- Guides the rear joining tube of a drone's removable wing as it slides home, and holds it against twist. 40 a year.
- Datum: the outer face of the wing's root rib, depth inward, in mm.
- It sits in the end of a carbon tube with an 18 bore, which starts at depth 3.
- The rib is 3 thick, with a 12.4 hole on the same axis.
- The joining tube is 9.9 across and enters 40 deep. Its last 6 taper to 6.9.
- Load: 40 N across the axis, from a 5 N m pitching moment over spars 130 apart.
- Outdoors and humid; the wing comes off for transport.

The bush fills the step between an 18 mm bore and a 9.9 mm tube, and it must slide without wearing the carbon. PA6 does both, and a round stepped part is quickest turned from bar.

The body is 17.9 mm across, which leaves 0.1 mm for glue, and 31 mm long. A 12 mm neck, 3 mm long, passes through the rib and ends flush with its face, so the joiner enters nylon first.

The total length is 34 mm. That covers the joiner's full-diameter part; the taper runs on beyond it. The mean pressure is 40 / (9.9 × 34) = 0.12 MPa.

PA6 swells in damp air. I bore it 10.2 mm, so the joiner has 0.3 mm of play when dry and should still slide when the nylon has swollen. The price is a little looseness in twist.

The model, in build123d:

```python
"""Spar bush. The rear joiner's socket, bonded in the rear spar's end behind the root rib.
z = 0 is its inner end, at depth 34; z points outward, and the rib's outer face is at z = 34."""

from collections import namedtuple
from build123d import *

BOND = 0.1  # room for glue in foam, and between ground or machined faces
PLY = 3
Spar = namedtuple("Spar", "x z d bore")
REAR_SPAR = Spar(-250, 12.5, 20, 18)
OUTER_REAR_SPAR = REAR_SPAR._replace(d=12, bore=10)
REAR_JOINER_REACH = 40
JOINER_TIP = (1.5, 6)  # taper that finds the socket
SPAR_BUSH_BORE = 10.2  # leaves the nylon room to swell round the rear joiner
SPAR_BUSH_L = REAR_JOINER_REACH - JOINER_TIP[1]


def outline(points, radius=0, plane=Plane.XY):
    """A polygon with rounded corners."""
    with BuildSketch(plane) as sketch:
        with BuildLine():
            Polyline(*points, close=True)
        make_face()
        if radius:
            fillet(sketch.vertices(), radius)
    return sketch.sketch


def turned(*profile, mode=Mode.ADD):
    """A profile of (radius, z), revolved about z."""
    revolve(outline(profile, plane=Plane.XZ), Axis.Z, mode=mode)


r, neck, inside, shoulder = (REAR_SPAR.bore - BOND) / 2, OUTER_REAR_SPAR.d / 2, SPAR_BUSH_BORE / 2, SPAR_BUSH_L - PLY
with BuildPart() as part:
    turned((inside, 0), (r, 0), (r, shoulder), (neck, shoulder), (neck, shoulder + PLY), (inside, shoulder + PLY))

result = part.part
```
